We need the cross rails of a small card cage: four a year, two above and two below the cards, all alike if possible. Each spans 144 mm between two side plates and is held by one M4 screw through each plate. Measure from the middle of the rail.

Six card guides sit at -54 mm and then every 20.32 mm. Each guide has a 3 mm peg that snaps through exactly 12 mm of material, top to bottom. The cards' front panels, or the backplane at the other end, are held by M2.5 screws that enter horizontally at mid-height, 4.3 mm beyond each guide's centre. The six cards weigh 0.4 kg each. Indoor use in a moving robot.

The pegs fix the height at 12 mm, so I take 12 mm square bar in 6061, sawn to 144 mm. Strength is no issue: half the cards' weight, 12 N spread over the span, gives 12 x 144 / 8 = 216 N mm, or about 1 MPa at a peg hole. What the square has to do is hold threads. An M4 hole in each end, 10 mm deep, has 4 mm of metal round it and stops short of the first guide.

The six peg holes go right through at 3 mm. The six M2.5 holes cross them at mid-height, also right through, and 1.5 mm of metal remains between each pair. Because they are open at both faces, the same rail takes panels at the front or the backplane at the rear, and one drilling jig makes all four.

The model, in build123d:

```python
"""Rack rail."""

from build123d import *

SLOT_PITCH = 20.32
RACK_W = 144
RACK_RAIL = 12
SLOTS, SLOT_SCREW, GUIDE_PEG = [-54 + SLOT_PITCH * k for k in range(6)], 4.3, 3
THREAD = {2: (0.4, 2.4, 4.2), 2.5: (0.45, 2.9, 5), 3: (0.5, 3.4, 6), 4: (0.7, 4.5, 8), 5: (0.8, 5.5, 9.5), 6: (1, 6.6, 11), 8: (1.25, 9, 15)}
UP = (0, 0, 1)
REAR = (1, 0, 0)
FAR = (0, 1, 0)
BELOW = (Align.CENTER, Align.CENTER, Align.MAX)
CUT = Mode.SUBTRACT


def spot(x, y, z, way=UP, along=None):
    """A place on a face; its z axis points out of the material."""
    return Plane((x, y, z), x_dir=along or (FAR if abs(way[0]) > 0.9 else Vector(REAR) - Vector(way) * way[0]), z_dir=way).location


def drill(spots, d, depth):
    with Locations(*spots):
        Cylinder(d / 2, depth, align=BELOW, mode=CUT)


def tap(spots, m, depth):
    """Blind tapped holes; the core goes three pitches deeper."""
    drill(spots, m, depth)
    drill(spots, round(m - THREAD[m][0] + 0.01, 1), depth + 3 * THREAD[m][0])


def block(x0, x1, y0, y1, z0, z1, mode=Mode.ADD):
    with Locations(((x0 + x1) / 2, (y0 + y1) / 2, (z0 + z1) / 2)):
        Box(abs(x1 - x0), abs(y1 - y0), abs(z1 - z0), mode=mode)


SIDES = (-1, 1)

half = RACK_RAIL / 2
with BuildPart() as part:
    block(-half, half, -RACK_W / 2, RACK_W / 2, -half, half)
    tap([spot(0, s * RACK_W / 2, 0, (0, s, 0)) for s in SIDES], 4, 10)
    drill([spot(0, y, half) for y in SLOTS], GUIDE_PEG, RACK_RAIL)
    drill([spot(half, y + SLOT_SCREW, 0, REAR) for y in SLOTS], 2.5, RACK_RAIL)

result = part.part
```
